The wet end of a needle valve for PVC paste at up to 0.4 MPa. One valve per colour, so 18 a machine and 1,800 a year.

Measure up from the lower end. A seat with an M8 × 1 thread, 6 mm long, screws in from below and seals on an 8 × 1.5 O-ring that lies on its 13 mm collar. A 3 mm needle runs down the axis to it, through a 2.8 × 1.9 O-ring that keeps the paste below. Over that ring lies a guide, 9.94 mm in diameter, from 21 to 25 mm, with a 5.9 mm nose reaching 1.2 mm lower. An air barrel stands on top at 34 mm; its 9.97 mm nose comes down to the guide and has a flat at the front, centred at 30 mm.

Paste enters from the rear by an M5 fitting at 11 mm, with an 8 mm hexagon on a gasket. A 16 mm ring clamps the body between 16 and 28 mm. It has to come apart for cleaning.

Every interface lies on one axis, so the body is turned from 6061 bar, 34 mm long and 15.94 mm in diameter to slip into the 16 mm ring. 

From below come the seat thread and a 7 mm chamber that reaches 15.5 mm, past the inlet. A recess 11 mm wide and 1.15 mm deep squeezes the seat's O-ring by 0.35 mm. Above the chamber a 3.2 mm hole passes the needle into a 6 mm gland. There the ring has (6 − 3)/2 = 1.5 mm of room for 1.9 mm of cord, about a fifth of squeeze. A 20° lead-in keeps the ring from being cut on assembly, and the guide's nose then fills it.

The 10 mm socket above takes guide and barrel, and an M4 set screw in its 3 mm wall bears on the barrel's flat. Two flats, 13 mm apart, run from 5 to 16 mm: they seat the inlet's gasket, take a spanner, and stop where the clamping ring begins.

The model, in OpenSCAD:

```openscad
// Fluid body.

$fn = 96;
eps = 0.01;

SIDES = [-1, 1];
LEAD_IN = 0.5;
BODY_D = 16;
BODY_L = 34;
INLET_Z = 11;
CHAMBER_Z = 15.5;
GUIDE_Z = 21;
FINE_PITCH = 1;
THREAD_RUN = 1.2;
// diameter and depth for the O-rings of the needle and the seat
GLAND = [6, 2.5];
SEAT_GLAND = [11, 1.15];
GLAND_LEAD = 1.2;
GLAND_ANGLE = 20;
NOSE_D = 10;
NOSE_SCREW_Z = 30;
BODY_FLATS = [13, 5, 16];  // size across, from z, to z
SEAT_THREAD = [8, 0, 6];  // diameter, from z, to z
NEEDLE_D = 3;

BODY_R = BODY_D / 2 - 0.03;
NEEDLE_BORE = NEEDLE_D + 0.2;

// Flats on the front and the rear of a round piece.
module flats(size, z0, z1) {
    for (s = SIDES)
        translate([0, s * size * 3 / 4, (z0 + z1) / 2])
            cube([2 * size, size / 2, z1 - z0], center = true);
}

// A fine female thread from its mouth, and the core hole under it.
function socket(thread, core_to) =
    let (r = thread[0] / 2, core_r = r - FINE_PITCH / 2, end = thread[2] + THREAD_RUN)
    [[core_r, core_to], [core_r, end], [r, end], [r, thread[1]]];

BODY_OUTSIDE = [[BODY_R - LEAD_IN, 0], [BODY_R, LEAD_IN], [BODY_R, BODY_L]];
GLAND_Z = GUIDE_Z - GLAND_LEAD - GLAND[1];
BODY_BORE = [
    [NOSE_D / 2 + 0.3, BODY_L],
    [NOSE_D / 2, BODY_L - 0.3],
    [NOSE_D / 2, GUIDE_Z],
    [GLAND[0] / 2 + GLAND_LEAD * tan(GLAND_ANGLE), GUIDE_Z],
    [GLAND[0] / 2, GUIDE_Z - GLAND_LEAD],
    [GLAND[0] / 2, GLAND_Z],
    [NEEDLE_BORE / 2, GLAND_Z],
    [NEEDLE_BORE / 2, CHAMBER_Z]
];

module body() {
    difference() {
        rotate_extrude()
            polygon(concat(BODY_OUTSIDE, BODY_BORE, socket(SEAT_THREAD, CHAMBER_Z)));

        translate([0, 0, -eps])
            cylinder(d = SEAT_GLAND[0], h = SEAT_GLAND[1] + eps);

        flats(BODY_FLATS[0], BODY_FLATS[1], BODY_FLATS[2]);

        // M5 paste inlet
        translate([0, 0, INLET_Z])
            rotate([-90, 0, 0])
                cylinder(d = 5, h = BODY_D);

        // M4 set screw
        translate([0, 0, NOSE_SCREW_Z])
            rotate([90, 0, 0])
                cylinder(d = 4, h = BODY_D);
    }
}

body();
```
